- Closes a quadcopter's frame from above; the lower shell holds all wiring. 100,000 a year.
- Datum: floor z 0; rotor axes at (±80, ±80), arms 47.5° from x.
- Lower shell: joint at z 52. Eight screws from below, 20.5 and 69 mm inboard of the rotor axes, heads at z 50.6.
- Drives: carrier top z 51, screws 11.4 mm either side of the axis; 5.5 mm bearing tube on the axis; 7 mm motor 9.45 mm inboard, up to z 62.
- Pod caps: three 3 mm legs at radius 9.6 mm, barbs at z 53.75.
- Guards, turned 4° from the arm: screw 12.2 mm out, 1.6 mm pegs at (6.2, ±9.8).
- Canopy: 44.8 x 65.5 mm oval at z 64.5, screws (±15, 2) from inside.
- Light strips (26 to 56 mm inboard, top z 51.4), switch and camera socket (x ±27, backs z 50.8) need holding down.
- Light covers: under the strips, 39 mm inboard; each strip lies on its cover's two posts and holds it in.
- Arm panels: red lenses glued on at z 60.6, each with a 12.8 x 4.8 mm spigot 34 mm inboard.
- Pod bases: close the pods from below, radius 16.3 mm at the joint, also z 52.
- Nose board (headlight, nose toward -y): y -34.6 to -33.6, top z 54.5; must stay in its slots.
- Battery door (tail): swings up to shut, back wall y 40.95 to 41.85, top z 53.2; needs a stop when shut, and its latch one after 1.5 mm of inward travel.
- Rotor lift 0.47 N each; falls of 1 m.

This shell works as a lid, so it carries no wire and every fastening comes from below or above. ABS, moulded with walls of about 0.9 mm, suits the screws and the volume.

The screw bosses are 3.1 mm across with 1.1 mm pilots, which leaves 1 mm of wall round the pilot. From each pod screw's boss a rib runs into the arm's side wall and stiffens the neck, where a fall bends the arm.

Ribs also replace separate clamps. Two end 0.1 mm above each light strip, and others back the switch and the socket against a finger. Small tabs reach 1.1 mm down inside the lower parts and line up the joint.

Each guard gets one round peg hole and one slot, so scatter in peg spacing does no harm. The centre is open under the canopy except for a 6 mm bridge, which carries the canopy's two screws.

CAD program (CadQuery, mm):

```python
"""Upper shell."""

import math
import cadquery as cq

ROTOR_OFFSET = 80  # each rotor axis from the middle, in x and in y
ARM_ANGLE = 47.5  # from the x axis; in an arm's frame the rotor axis is the origin and +x points outward
QUARTERS = [(-1, -1), (1, -1), (1, 1), (-1, 1)]  # rotors 1 to 4: front left, front right, rear right, rear left
WALL = 0.9
CORNER_R = WALL / 2
DRAFT = 0.6  # on bosses, ribs and bores
SLOPE = math.tan(math.radians(DRAFT))
BELLY = 40
FLOOR = 46
SEAM = 52
DECK = 58.5
PLINTH = 64.5
FRONT, TAIL, WAIST, ROOT_RADIUS = 38, 44, 36, 16
ARM_TIP_HALF, ARM_ROOT_HALF, ARM_LENGTH = 8.4, 14.6, 70
UPPER_SIDE = [(SEAM, 0, 0), (52.5, 0.03, 0.03), (55, 0.35, 0.5), (55.8, 2.2, 0.7), (PLINTH + 1, 7, 7.6)]  # height, set-in at the pod, at the root; a creased flank runs out toward the root
UPPER_ROOM = [(50, 0.88, 0.88), (52.1, 0.94, 0.94), (54.4, 1.18, 1.3), (55.1, 2.86, 1.42), (PLINTH + 1, 8, 8.68)]
UPPER_BLEND = [(54.1, 1.15, 1.25), (54.37, 1.26, 1.29), (54.53, 1.49, 1.32)]  # rounds the inside of the crease
LIP_IN, LIP_DEPTH, LIP_STATIONS, LIP_ANGLES = 1, 1.1, (-29, -52), (-130, -45, 45, 130)  # tabs of the upper shell inside the lower pieces
DECK_CROWN = [(0, 64), (22, 63.2), (34, 61.4), (50, 59.2), (66, DECK)]  # radius, height
FUSELAGE = [(SEAM, 24.5, -41.5, 38), (58, 23.8, -37.5, 37), (PLINTH, 22.5, -30.6, 35.1)]  # height, half width, nose, tail
FUSELAGE_ROOM = [(50, 23.7, -41.3, 37.2), (57.5, 22.9, -36.7, 36.1), (PLINTH - WALL, 21.6, -30.4, 34.2)]
RIDGE_TOP = 60.6
RIDGE_FOOT = [(-19, 5.4), (-47, 7.6), (-66, 1.6)]  # along the arm, half width
RIDGE_CREST = [(-23.5, 4.7), (-47, 6.1), (-57, 0.6)]
CANOPY = [(PLINTH, 22.4, -30.5, 35), (70, 21.4, -25.3, 33), (74.7, 19.2, -19, 29.3), (78, 15.2, -12.3, 24.3), (80, 9.3, -5, 17.5), (80.7, 2, 2.5, 9.5)]
CANOPY_SEAT, CANOPY_SCREWS, BRIDGE_WIDTH = PLINTH + 0.8, [(-15, 2), (15, 2)], 6
POD_R = 16.3
POD_UPPER = [(POD_R, SEAM), (15.6, 55.5), (13.1, DECK + 1)]  # radius, height
POD_UPPER_ROOM = [(15.36, 52.1), (14.7, 55.3), (12.1, DECK + 0.8)]
CAP_STEPS = [(9.6, DECK), (9.4, 64), (8.8, 65.8), (7.4, 66.5), (7.1, 68.6), (6.5, 70), (5, 70.7), (4.5, 73), (3.8, 74)]
HUMP_END = -15.8
CAP_HOOKS = (0, 120, 240)
CAP_HOOK_W = 3
CAP_CATCH = 54
POD_VENTS = [(13.3, -3.2), (13.3, 3.2)]  # beside the guard's boss
NECK_RIB = (-15.5, 8.6)  # where a rib from each pod screw's boss runs into the arm's wall
GUARD_TURN = 4  # from the arm toward the nose or tail
YOKE_BOSS = 12.2
YOKE_PEGS, PEG_SLOT = [(6.2, -9.8), (6.2, 9.8)], 0.5  # the first stands in a round hole, the second in a slot that points at it
PILOT = 1.1
CLEAR = 1.6
BOSS_D = 3.1
SHELL_SCREWS = [(-20.5, 0), (-69, 0)]
SHELL_BOSS_END = 51.5
PILOT_DEPTH = 5  # tall bosses are cored further, against sink
POD_SCREWS = [(0, -11.4), (0, 11.4)]
MODULE = 0.3
PINION_TEETH = 9
GEAR_TEETH = 54
MOTOR_X = -MODULE * (PINION_TEETH + GEAR_TEETH) / 2
CARRIER_PLATE = 50
CARRIER_T = 1
TUBE_D = 5.3
PLAY = 0.2  # of moulded pegs, pilots and slots
DOOR_BACK = 41.85
DOOR_TOP = 53.2
LATCH_X = 12.9
LATCH_STOP = 1.5
BOARD_T = 0.8
STRIP_X = -41
STRIP_L = 30
STRIP_HEIGHT = 50.6
PEG_D = 1.6
COVER_X = -39
COVER_L = 16
COVER_POST, COVER_POST_W = COVER_L / 2 - 0.35, 3
STRIP_RIBS = [(COVER_X - COVER_POST, 0), (STRIP_X + STRIP_L / 2 - 0.6, 0)]  # over the cover's inner post, and over the strip's end beyond the panel's window
PANEL_WINDOW_X, PANEL_WINDOW_L, PANEL_WINDOW_W = -34, 13, 5
NOSE_BOARD_Y = -33.6
NOSE_BOARD_H = 7.6
SWITCH_AT = (27, 0)
SWITCH_L = 8.5
SWITCH_W = 3.7
POCKET_TOP = SEAM - LIP_DEPTH - 0.1
BELLY_SOCKET_AT = (-SWITCH_AT[0], SWITCH_AT[1])


def turned(angle, x=0, y=0):
    """A frame at a point in plan, turned about the vertical."""
    return cq.Location((x, y, 0), (0, 0, 1), angle)


def arm_frame(sx, sy, turn=0):
    """The frame of one arm, or of what is turned from it toward the nose or tail."""
    angle = math.radians(ARM_ANGLE + turn)
    return turned(math.degrees(math.atan2(sy * math.sin(angle), sx * math.cos(angle))), sx * ROTOR_OFFSET, sy * ROTOR_OFFSET)


ARMS = [arm_frame(*q) for q in QUARTERS]
GUARDS = [arm_frame(*q, GUARD_TURN) for q in QUARTERS]


def both_sides(points):
    """A closed outline from its half at +y."""
    return [*points, *[(x, -y) for x, y in reversed(points) if y]]


def flat(points, z, radius=0, corners=lambda v: True):
    """A level polygon, with rounded corners if a radius is given."""
    face = cq.Face.makeFromWires(cq.Wire.makePolygon([(x, y, z) for x, y in points], close=True))
    if radius:
        face = face.fillet2D(radius, [v for v in face.Vertices() if corners(v)])
    return face.outerWire()


def loft(wires, ruled=False):
    return cq.Workplane(obj=cq.Solid.makeLoft(wires, ruled))


def hull_outline(z, tip, root):
    """The X in plan at one height, set in by tip at the pods and by root at the body."""
    def arm_edge(side, axis, face):
        a, b = (
            cq.Vector((ARMS[2] * cq.Location((x, side * half, 0))).toTuple()[0])
            for x, half in ((0, ARM_TIP_HALF - tip), (-ARM_LENGTH, ARM_ROOT_HALF - root))
        )
        corner = a + (b - a) * ((face - root - a.toTuple()[axis]) / (b - a).toTuple()[axis])
        return [(a.x, a.y), (corner.x, corner.y)]

    rear, front = ([*arm_edge(-1, 0, WAIST)[::-1], *arm_edge(1, 1, face)] for face in (TAIL, FRONT))
    right = [*[(x, -y) for x, y in reversed(front)], *rear]
    outline = [*right, *[(-x, y) for x, y in reversed(right)]]
    return flat(outline, z, ROOT_RADIUS + root, lambda v: abs(v.X) < ROTOR_OFFSET / 2)


def oval(z, half, nose, tail):
    """A level ellipse from its height, half width, nose and tail."""
    return cq.Workplane("XY", origin=(0, (nose + tail) / 2, z)).ellipse(half, (tail - nose) / 2)


def sharp_edges(part, low, high):
    """A part's sharp edges between two heights."""
    body = part.val()

    def sharp(edge):
        if not all(low - 0.001 < edge.positionAt(u).z < high + 0.001 for u in (0, 0.5, 1)):
            return False
        middle = edge.positionAt(0.5)
        normals = [face.normalAt(middle) for face in edge.ancestors(body, "Face").Faces()]
        return len(normals) == 2 and normals[0].getAngle(normals[1]) > math.radians(20)

    return part.edges().filter(sharp)


def barrel(arc, foot=None):
    """A pod's solid of revolution under an arc of three points, carried straight down to foot if that is given."""
    below = [(0, foot), (arc[0][0] + 0.05, foot)] if foot else [(0, arc[0][1])]
    return (
        cq.Workplane("XZ")
        .moveTo(*arc[0])
        .threePointArc(arc[1], arc[2])
        .polyline([(0, arc[2][1]), *below], includeCurrent=True)
        .close()
        .revolve(360, (0, 0, 0), (0, 1, 0))
    )


def under_deck(drop):
    """All that lies under the crowned deck."""
    return (
        cq.Workplane("XZ")
        .spline([(r, z - drop) for r, z in DECK_CROWN], tangents=[(1, 0), (1, 0)])
        .lineTo(140, DECK - drop)
        .lineTo(140, BELLY)
        .lineTo(0, BELLY)
        .close()
        .revolve(360, (0, 0, 0), (0, 1, 0))
    )


def ridge(inset):
    """The raised wedge on an arm that carries the red panel."""
    def plan(points, z, by):
        (x0, y0), (x1, y1), (x2, y2) = points
        return flat(both_sides([(x0 - by, y0 - by), (x1, y1 - by), (x2 + 3 * by, y2 - 0.3 * by)]), z)

    return loft([plan(RIDGE_FOOT, DECK - 1 - inset, 1.2 * inset), plan(RIDGE_CREST, RIDGE_TOP - inset, 0.7 * inset)], ruled=True)


def at(frames, points):
    """Each point in each frame."""
    return [frame * cq.Location((x, y, 0)) for frame in frames for x, y in points]


def placed(shape, places):
    """Copies of a feature at each of the places."""
    return cq.Workplane(obj=cq.Compound.makeCompound([shape.val().moved(place) for place in places]))


def upper_body(side, pod, fuselage, inset, radius=0):
    """The upper shell as a full solid: its skin, or with an inset the room under it, which a radius rounds at its upper edges and its crease."""
    deck = DECK - inset
    bands = [[*side[:2], UPPER_BLEND[0]], UPPER_BLEND, [UPPER_BLEND[-1], *side[3:]]] if radius else [side]
    first, *others = [loft([hull_outline(*level) for level in band], ruled=band is not UPPER_BLEND) for band in bands]
    hull = first
    for other in others:
        hull = hull.union(other)
    hull = hull.intersect(under_deck(inset))
    drum = pod.cut(cq.Workplane("XY", origin=(0, 0, deck)).rect(3 * POD_R, 3 * POD_R).extrude(10))
    plinth = loft([oval(*row).val() for row in fuselage])
    wedge = ridge(inset)
    if radius:
        hull = sharp_edges(hull, deck, PLINTH).fillet(radius)
        drum, plinth, wedge = (part.faces(">Z").edges().fillet(radius) for part in (drum, plinth, wedge))
    return hull.union(placed(drum, ARMS)).union(plinth).union(placed(wedge, ARMS))


def post(d, end, root, slope=SLOPE):
    """An upright boss or core pin, d across at its free end and wider toward its root."""
    wide = d + 2 * slope * abs(root - end)
    return (
        cq.Workplane("XZ")
        .polyline([(0, end), (d / 2, end), (wide / 2, root), (0, root)])
        .close()
        .revolve(360, (0, 0, 0), (0, 1, 0))
    )


def pin(d, z0, z1):
    """A plain upright cylinder between two heights."""
    return cq.Workplane("XY", origin=(0, 0, z0)).circle(d / 2).extrude(z1 - z0)


def rib(xs, ys, end, root, radius=0):
    """An upright rib or core, over xs and ys at its free end and wider toward its root."""
    (x0, x1), (y0, y1) = sorted(xs), sorted(ys)
    return loft(
        [
            flat([(x0 - g, y0 - g), (x1 + g, y0 - g), (x1 + g, y1 + g), (x0 - g, y1 + g)], z, radius and radius + g)
            for z, g in ((end, 0), (root, SLOPE * abs(root - end)))
        ],
        ruled=True,
    )


def pilot(mouth, end):
    """The hole for a tapping screw that is driven upward, cored on to end."""
    return pin(PILOT, mouth - 1, mouth + PILOT_DEPTH).union(post(PILOT - 2 * SLOPE * (end - mouth), end, mouth))


def span(middle, size):
    return middle - size / 2, middle + size / 2


def lozenge(x, length, width, end, root):
    """A rib with round ends along an arm."""
    return rib(span(x, length), span(0, width), end, root, width / 2 - 0.3)


CAP_HOOK_FRAMES = [turned(angle) for angle in CAP_HOOKS]
CAP_R = CAP_STEPS[0][0]
HOOKS = [arm * frame for arm in ARMS for frame in CAP_HOOK_FRAMES]


def make_bosses():
    """The bosses and ribs that stand in the room."""
    run, rise = NECK_RIB[0] - POD_SCREWS[1][0], NECK_RIB[1] - POD_SCREWS[1][1]
    neck = [turned(math.degrees(math.atan2(side * rise, run)), x, y) for side, (x, y) in zip((-1, 1), POD_SCREWS)]
    bosses = (
        placed(post(BOSS_D, SHELL_BOSS_END, PLINTH), at(ARMS, SHELL_SCREWS))
        .union(placed(post(BOSS_D, CARRIER_PLATE + CARRIER_T, DECK), at(ARMS, POD_SCREWS)))
        .union(placed(rib((0, math.hypot(run, rise)), span(0, 0.8), SEAM, DECK), [arm * frame for arm in ARMS for frame in neck]))
        .union(placed(rib((CAP_R + 0.3, POD_R + 1), span(0, BOSS_D), CAP_CATCH, DECK, 0.4), GUARDS))
        .union(placed(rib(span(CAP_R + 0.56, 0.8), span(0, CAP_HOOK_W + 0.8), CAP_CATCH, DECK), HOOKS))
    )
    for x in LIP_STATIONS:
        half = ARM_TIP_HALF + (ARM_ROOT_HALF - ARM_TIP_HALF) * -x / ARM_LENGTH
        for side in (-1, 1):
            bosses = bosses.union(placed(rib(span(x, 1.2), (side * (half - 2.4), side * (half + 1)), SEAM - LIP_DEPTH - 1, DECK), ARMS))
    bosses = bosses.union(
        placed(rib((POD_R - 2.4, POD_R + 1), span(0, 1.2), SEAM - LIP_DEPTH - 1, DECK), [arm * turned(angle) for arm in ARMS for angle in LIP_ANGLES])
    )
    bosses = bosses.union(rib(span(0, WALL), (NOSE_BOARD_Y - 5, NOSE_BOARD_Y + 0.5), FLOOR + WALL + NOSE_BOARD_H + 0.1, PLINTH))  # keeps the nose board in its slots
    for side in (-1, 1):  # ribs stop the door when shut, and its latch at the end of its travel
        xs, stop = span(side * (LATCH_X - 2), 0.8), DOOR_BACK - WALL - LATCH_STOP
        bosses = bosses.union(rib(xs, (stop - 1, TAIL), DOOR_TOP + 0.04, PLINTH))
        bosses = bosses.union(rib(xs, (stop - 1, stop), SEAM - 0.4, DOOR_TOP + 0.04))
    # Ribs back the switch and the camera's socket against the finger
    backs = [(x, y + side * (SWITCH_L / 2 - 0.6)) for x, y in (SWITCH_AT, BELLY_SOCKET_AT) for side in (-1, 1)]
    bosses = bosses.union(placed(rib(span(0, SWITCH_W), span(0, 0.8), POCKET_TOP - 1, PLINTH), at([cq.Location()], backs)))
    # Ribs back each light strip, and through it the cover, against a grip on the arm
    return bosses.union(placed(rib(span(0, 0.8), span(0, COVER_POST_W), STRIP_HEIGHT + BOARD_T + PLAY / 2, RIDGE_TOP), at(ARMS, STRIP_RIBS)))


def make_holes(seat):
    """The holes and windows, with the opening inside the canopy's seat."""
    z, half, nose, tail = seat
    bridge = (
        cq.Workplane("XY", origin=(0, CANOPY_SCREWS[0][1], PLINTH - 2))
        .rect(2 * CANOPY[0][1], BRIDGE_WIDTH)
        .extrude(4)
    )
    holes = oval(z - 2, half - 1.2, nose + 1.2, tail - 1.2).extrude(4).cut(bridge)
    holes = holes.union(placed(pin(CLEAR, PLINTH - 2, PLINTH + 2), at([cq.Location()], CANOPY_SCREWS)))
    for screw, roof in zip(SHELL_SCREWS, (DECK - WALL, DECK)):
        holes = holes.union(placed(pilot(SHELL_BOSS_END, roof), at(ARMS, [screw])))
    peg_slot = (
        cq.Workplane("XY", origin=(0, 0, DECK - 1.2))
        .slot2D(PEG_SLOT + PEG_D + PLAY / 2, PEG_D + PLAY / 2, 90)
        .extrude(2)
    )
    return (
        holes
        .union(placed(pilot(CARRIER_PLATE + CARRIER_T, DECK - WALL - 0.3), at(ARMS, POD_SCREWS)))
        .union(placed(pin(PILOT, 53, DECK + 1), at(GUARDS, [(YOKE_BOSS, 0)])))
        .union(placed(rib((CAP_R - 1.5, CAP_R + 0.08), span(0, CAP_HOOK_W + PLAY), DECK - 1.2, DECK + 1), HOOKS))
        .union(placed(pin(PEG_D + PLAY / 2, DECK - 1.2, DECK + 1), at(GUARDS, YOKE_PEGS[:1])))
        .union(placed(peg_slot, at(GUARDS, YOKE_PEGS[1:])))
        .union(placed(post(1.5, 55.5, DECK + 1), at(GUARDS, POD_VENTS)))
        .union(placed(pin(TUBE_D + 0.45, DECK - 2, DECK + 1), ARMS))  # pilots the carrier
        .union(placed(post(TUBE_D + 0.35, DECK - WALL + 0.4, DECK - WALL - 0.1, 0.9), ARMS))  # lead-in
        .union(placed(rib((HUMP_END + 1.1, MOTOR_X + 4), span(0, 8), DECK - 3.5, DECK + 1, 2.6), ARMS))  # opening for the motor and its leads
        .union(placed(lozenge(PANEL_WINDOW_X, PANEL_WINDOW_L, PANEL_WINDOW_W, RIDGE_TOP - 1.2, RIDGE_TOP + 1), ARMS))
    )


def make_upper_shell():
    room = upper_body(UPPER_ROOM, barrel(POD_UPPER_ROOM, 50), FUSELAGE_ROOM, WALL, CORNER_R).cut(make_bosses())
    _, half, nose, tail = CANOPY[0]
    seat = (PLINTH, half - 1.15, nose + 2.1, tail - 1.7)
    return (
        loft([hull_outline(z, LIP_IN, LIP_IN) for z in (SEAM - LIP_DEPTH, SEAM)], ruled=True)
        .union(placed(pin(2 * (POD_R - LIP_IN), SEAM - LIP_DEPTH, SEAM), ARMS))
        .union(upper_body(UPPER_SIDE, barrel(POD_UPPER), FUSELAGE, 0))
        .union(oval(*seat).extrude(CANOPY_SEAT - PLINTH))  # locates the canopy
        .cut(room)
        .cut(make_holes(seat))
    )


result = make_upper_shell()
```
